Datum: the robot's axis at the floor; x forward, z up, mm.

- Lower half of a robot vacuum cleaner's slide-out rear container: at least 0.33 l of dust in the middle, water on both sides with its level visible, and a dry pump.
- Bay: front wall at x -65.3, sides at y ±113.7; rails at y ±82 and ±106, top at z 17.45. Between y ±78.5 it is open down to the belly at z 10. Body radius 171; up to 0.5 more is allowed at the tail.
- A top piece closes it at z 50 and adds 13 mm of water depth.
- Dirt enters ahead: y ±35, z 20 to 37.
- Pump: 15 in diameter, upright at (-89.5, 73.3), base at z 27, nipples 8 apart, joined by short hoses, 2.5 in bore and 4.5 outside.
- Rear latch plate, 53 wide, from x -151.4 to -149.4; a finger presses it down 3 against a coil spring, 4.5 outside and 3.6 inside, upright at (-154.6, 0).
- Mop plate below: 3.8 pegs at (-130, ±36), 6 x 3 magnets at (-130, ±20); drips at x -76, y 0 and ±55.
- Electrical plug: 14 x 6, y 75.3, below z 50.
- 100,000 a year.

Smoked PC shows the water level, is tough enough for daily handling and welds tightly to a top of the same material.

The plan fills the bay: front at x -66, sides at ±113, rear at radius 170.7, with a surround at 171.2 round the finger pocket. The middle drops to z 10 through the belly's opening, while two wings at z 17.5 ride on the rails. That depth gives the bin 79 × 128 × 38 mm = 0.38 l. Walls 1.6 mm thick part it from the tanks, the pump's room and the latch's room; outer walls are 1.8 to 2 mm.

Two water channels are sunk into the underside, to be closed by a flat cover: one to the drips and one linking both tanks to the pump, so no hose crosses the bin. Nipples rise from them towards the pump.

Bin and tanks open upwards and draw straight. Slides form the finger pocket at the rear and the dirt inlet in front. Sockets for pegs and magnets open downwards.

The part in FreeCAD (millimetres):

```python
"""Tank."""

import FreeCAD as App
import Part
from FreeCAD import Vector
from math import atan2, cos, degrees, radians, sin, tan

DRAFT = 0.6
WALL = 2.0
THIN = 1.8
LEAD_IN = 0.3
SIDES = (1, -1)  # left, right
BELLY = 10
FLOOR = 12
BELLY_RADIUS = 146
MODULE_FRONT = -66
MODULE_HALF = 113
MODULE_SEAM = 50
MODULE_RADIUS, KEEL_HALF, WING_Z = 170.7, 78, 17.5
PARTITION = 1.6
BIN_HALF, BIN_REAR = 64, -147  # 0.4 l of dust
PUMP_ROOM, PUMP_AT = (-108, 85), (-89.5, 73.3)  # leaves 0.3 l of water
PUMP_Z = 27
PUMP_LENGTH = 30
NIPPLE_D = 3
NIPPLE_PITCH = 8
FEED_X, BALANCE_X, CHANNEL_Y, DRIPS = -76, -103, PUMP_AT[1], (-55, 0, 55)
POCKET_HALF, POCKET_TOP, LATCH_ROOM_HALF = 23, 40.5, 28
FOOT_HALF, SURROUND_RADIUS, SURROUND_TOP = 31, 171.2, 45
LATCH_X = -151.4
LATCH_SPRING_X = -154.6
INLET_HALF = 35
INLET_Z = 20
INLET_TOP = 37
MODULE_PLUG_Y, MODULE_PLUG = 75.3, (14, 6)
MAGNET = (6, 3)
MOP_PEGS, MOP_MAGNETS = ([(-130, s * y) for s in SIDES] for y in (36, 20))

# faces forward: its x runs to the left, its y is the height
FRONT = App.Placement(Vector(0, 0, 0), App.Rotation(Vector(1, 1, 1), 120))


def polar(radius, angle, about=(0, 0)):
    return about[0] + radius * cos(radians(angle)), about[1] + radius * sin(radians(angle))


def heading(a, b):
    return degrees(atan2(b[1] - a[1], b[0] - a[0]))


def slope(height, draft=DRAFT):
    """How far a drafted wall leans over this height."""
    return height * tan(radians(draft))


def outline(points, corner=0):
    """An anticlockwise list of (x, y, turn): the turn is the angle of the arc to the next point, 0 for a line."""
    if sum(a[0] * b[1] - b[0] * a[1] for a, b in zip(points, [*points[1:], points[0]])) < 0:
        points = points[::-1]
    if not corner:
        return [(x, y, 0) for x, y in points]
    rounded = []
    for before, p, after in zip([points[-1], *points[:-1]], points, [*points[1:], points[0]]):
        way_in, way_out = heading(before, p), heading(p, after)
        turn = (way_out - way_in + 180) % 360 - 180
        reach = corner * tan(radians(abs(turn) / 2))
        rounded.append((*polar(-reach, way_in, p), turn))
        rounded.append((*polar(reach, way_out, p), 0))
    return rounded


def rect(x0, x1, y0, y1, corner=0):
    return outline([(x0, y0), (x1, y0), (x1, y1), (x0, y1)], corner)


def patch(at, length, width, corner=0):
    return rect(at[0] - length / 2, at[0] + length / 2, at[1] - width / 2, at[1] + width / 2, corner)


def inset(profile, distance):
    """The outline moved inward; arcs keep their centres."""
    ways = [heading(a, b) for a, b in zip(profile, [*profile[1:], profile[0]])]
    moved = []
    for k, (x, y, turn) in enumerate(profile):
        way_in = ways[k - 1] + profile[k - 1][2] / 2
        way_out = ways[k] - turn / 2
        reach = distance / cos(radians((way_out - way_in) / 2))
        moved.append((*polar(reach, (way_in + way_out) / 2 + 90, (x, y)), turn))
    return moved


def flat(profile, z):
    """The face inside an outline at this height."""
    edges = []
    for (x0, y0, turn), (x1, y1, _) in zip(profile, [*profile[1:], profile[0]]):
        a, b = Vector(x0, y0, z), Vector(x1, y1, z)
        if turn:
            left = Vector(y0 - y1, x1 - x0, 0)
            middle = (a + b) * 0.5 - left * (tan(radians(turn / 4)) / 2)
            edges.append(Part.Arc(a, middle, b).toShape())
        else:
            edges.append(Part.LineSegment(a, b).toShape())
    return Part.Face(Part.Wire(edges))


def prism(profile, z0, z1, draft=DRAFT):
    """An outline drawn from z0 to z1; the draft narrows it on the way."""
    tip = inset(profile, slope(abs(z1 - z0), draft))
    faces = [flat(profile, z0), flat(tip, z1)]
    for k, (x, y, turn) in enumerate(profile):
        n = (k + 1) % len(profile)
        a, b = Vector(x, y, z0), Vector(profile[n][0], profile[n][1], z0)
        c, d = Vector(tip[k][0], tip[k][1], z1), Vector(tip[n][0], tip[n][1], z1)
        if turn:
            left = Vector(a.y - b.y, b.x - a.x, 0)
            centre = (a + b) * 0.5 + left * (0.5 / tan(radians(turn / 2)))
            faces.append(Part.LineSegment(a, c).toShape().revolve(centre, Vector(0, 0, turn), abs(turn)))
        else:
            faces.append(Part.Face(Part.makePolygon([a, b, d, c, a])))
    return Part.Solid(Part.Shell(faces))


def disc(at, d, z0, z1):
    """A drafted round body, d wide at z0 and narrower at z1."""
    root, tip = d / 2, d / 2 - slope(abs(z1 - z0))
    if z1 > z0:
        return Part.makeCone(root, tip, z1 - z0, Vector(at[0], at[1], z0))
    return Part.makeCone(tip, root, z0 - z1, Vector(at[0], at[1], z1))


def bosses(places, d, z0, z1):
    return [disc(p, d, z0, z1) for p in places]


def holes(places, d, z0, z1, lead=LEAD_IN):
    """Pin holes from the mouth z0 up to z1, with a lead-in."""
    pins = []
    for x, y in places:
        pin = Part.makeCylinder(d / 2, z1 - z0, Vector(x, y, z0))
        if lead:
            pin = pin.fuse(Part.makeCone(d / 2 + lead, d / 2, lead, Vector(x, y, z0)))
        pins.append(pin)
    return pins


def both(bearings):
    return [s * a for a in bearings for s in SIDES]


ROOM_FRONT, ROOM_HALF = MODULE_FRONT - THIN, MODULE_HALF - THIN
PLUG_NOTCH = patch((MODULE_FRONT - 1, MODULE_PLUG_Y), 6, MODULE_PLUG[0] + 0.2)
BIN = rect(BIN_REAR, ROOM_FRONT, -BIN_HALF, BIN_HALF, 1)
NIPPLES = [(PUMP_AT[0] + s * NIPPLE_PITCH / 2, CHANNEL_Y) for s in SIDES]  # to the drip holes, from the tanks


def module_rooms():
    """Plans of the right tank, the left tank, the pump's dry room and the latch's room."""
    rear, inner, near = BIN_REAR - PARTITION, BIN_HALF + PARTITION, LATCH_ROOM_HALF + PARTITION
    tail = [(ROOM_FRONT, ROOM_HALF), (-180, ROOM_HALF), (-180, near), (rear, near), (rear, inner)]
    x, y = PUMP_ROOM[0] - PARTITION, PUMP_ROOM[1] + PARTITION
    return [outline([(a, -b) for a, b in [*tail, (ROOM_FRONT, inner)]], 1),
            outline([*tail, (x, inner), (x, y), (ROOM_FRONT, y)], 1),
            rect(PUMP_ROOM[0], ROOM_FRONT, inner, PUMP_ROOM[1], 1),
            rect(-180, rear, -LATCH_ROOM_HALF, LATCH_ROOM_HALF, 1)]


def channels(width):
    """One channel feeds the drip holes, the other ties the two tanks to the pump."""
    h = width / 2
    near, far = CHANNEL_Y - h, CHANNEL_Y + h
    feed = [(FEED_X - h, DRIPS[0], 180), (FEED_X + h, DRIPS[0], 0),
            (FEED_X + h, CHANNEL_Y, 90), (FEED_X, far, 0),
            (NIPPLES[0][0], far, 180), (NIPPLES[0][0], near, 0),
            (FEED_X - h, near, 0)]
    balance = [(BALANCE_X - h, -CHANNEL_Y, 180), (BALANCE_X + h, -CHANNEL_Y, 0),
               (BALANCE_X + h, near, 0),
               (NIPPLES[1][0], near, 180), (NIPPLES[1][0], far, 0),
               (BALANCE_X - 15, far, 180), (BALANCE_X - 15, near, 0),
               (BALANCE_X - h, near, 0)]
    return [feed, balance]


def wings(half, z):
    return [prism(rect(-190, 0, s * half, s * 130), 0, z) for s in SIDES]


low = MODULE_RADIUS - slope(MODULE_SEAM - WING_Z)
inside = Part.makeCone(BELLY_RADIUS - 0.3, low - WALL, WING_Z + 1.5 - FLOOR, Vector(0, 0, FLOOR))
inside = inside.fuse(Part.makeCone(low - WALL, MODULE_RADIUS - WALL, MODULE_SEAM - WING_Z - 1.5, Vector(0, 0, WING_Z + 1.5)))
inside = inside.removeSplitter().cut(wings(KEEL_HALF - WALL, WING_Z + WALL))
*wet, latch_room = module_rooms()

tank = Part.makeCone(BELLY_RADIUS, low, WING_Z - BELLY, Vector(0, 0, BELLY))
tank = tank.fuse(Part.makeCone(low, MODULE_RADIUS, MODULE_SEAM - WING_Z, Vector(0, 0, WING_Z))).removeSplitter()
# the finger pocket's surround, down to the foot
surround = prism(rect(-180, -140, -FOOT_HALF, FOOT_HALF), SURROUND_TOP, BELLY)
surround = surround.common(disc((0, 0), 2 * SURROUND_RADIUS, SURROUND_TOP, BELLY))
tank = tank.fuse(surround).removeSplitter()
tank = tank.common(prism(rect(-180, MODULE_FRONT, -MODULE_HALF, MODULE_HALF, 2), MODULE_SEAM, 0))
tank = tank.cut([prism(room, MODULE_SEAM, BELLY).common(inside) for room in (*wet, BIN)])
tank = tank.cut(prism(latch_room, MODULE_SEAM, WING_Z).common(disc((0, 0), 2 * (MODULE_RADIUS - WALL), MODULE_SEAM, WING_Z)))

# the ribbed foot and the finger pocket
foot = disc((0, 0), 2 * (low - THIN), BELLY, WING_Z - THIN)
cells = [prism(rect(x0, x1, y - 6.7, y + 6.7), BELLY, WING_Z - THIN).common(foot)
         for x0, x1 in ((-180, -159.5), (-158, -149)) for y in both((7.4, 22.2))]
tank = tank.cut(cells)
finger_pocket = prism(rect(-POCKET_HALF, POCKET_HALF, WING_Z + 0.3, POCKET_TOP, 1), -175, -160, 0)
tank = tank.cut(finger_pocket.transformed(FRONT.toMatrix()))

# latch guides and spring peg, pump cradle, water channels, mop sockets, dirt inlet
guides = [prism(rect(LATCH_X - 2, LATCH_X - 0.2, s * 24.5, s * (LATCH_ROOM_HALF + 0.5)), WING_Z, POCKET_TOP) for s in SIDES]
spring_peg = bosses([(LATCH_SPRING_X, 0)], 3, WING_Z, WING_Z + 3)
cradle = [prism(patch((PUMP_AT[0] + s * 8.5, PUMP_AT[1] + 2), 2.2, 8), FLOOR, PUMP_Z + PUMP_LENGTH / 2) for s in SIDES]
tank = tank.fuse(guides + spring_peg + cradle).removeSplitter()
tank = tank.cut(wings(KEEL_HALF, WING_Z))
tank = tank.fuse([prism(c, FLOOR, FLOOR + 2.6) for c in channels(6.4)]).removeSplitter()
tank = tank.fuse(bosses(NIPPLES, NIPPLE_D + 0.1, FLOOR + 2.6, FLOOR + 9)).removeSplitter()
tank = tank.cut([prism(c, BELLY, FLOOR + 1) for c in channels(3)])
tank = tank.cut(holes(NIPPLES, 1.4, FLOOR + 1, FLOOR + 9, 0))
tank = tank.cut(holes([(BALANCE_X, -CHANNEL_Y), (BALANCE_X - 15, CHANNEL_Y)], 2.4, FLOOR + 1, FLOOR + 9, 0))
tank = tank.fuse(bosses(MOP_PEGS, 7.6, FLOOR, FLOOR + 5.6)).removeSplitter()
tank = tank.cut(holes(MOP_PEGS, 4, BELLY, FLOOR + 4, 0.5))
tank = tank.fuse(bosses(MOP_MAGNETS, MAGNET[0] + 3.6, FLOOR, BELLY + MAGNET[1] + THIN)).removeSplitter()
tank = tank.cut(holes(MOP_MAGNETS, MAGNET[0] + 0.1, BELLY, BELLY + MAGNET[1]))
inlet = prism(rect(-INLET_HALF, INLET_HALF, INLET_Z, INLET_TOP, 3), MODULE_FRONT + 1, MODULE_FRONT - 4, 0)
tank = tank.cut(inlet.transformed(FRONT.toMatrix()))
tank = tank.cut(prism(PLUG_NOTCH, MODULE_SEAM, MODULE_SEAM - MODULE_PLUG[1]))

result = tank.removeSplitter()
Part.show(result)
```
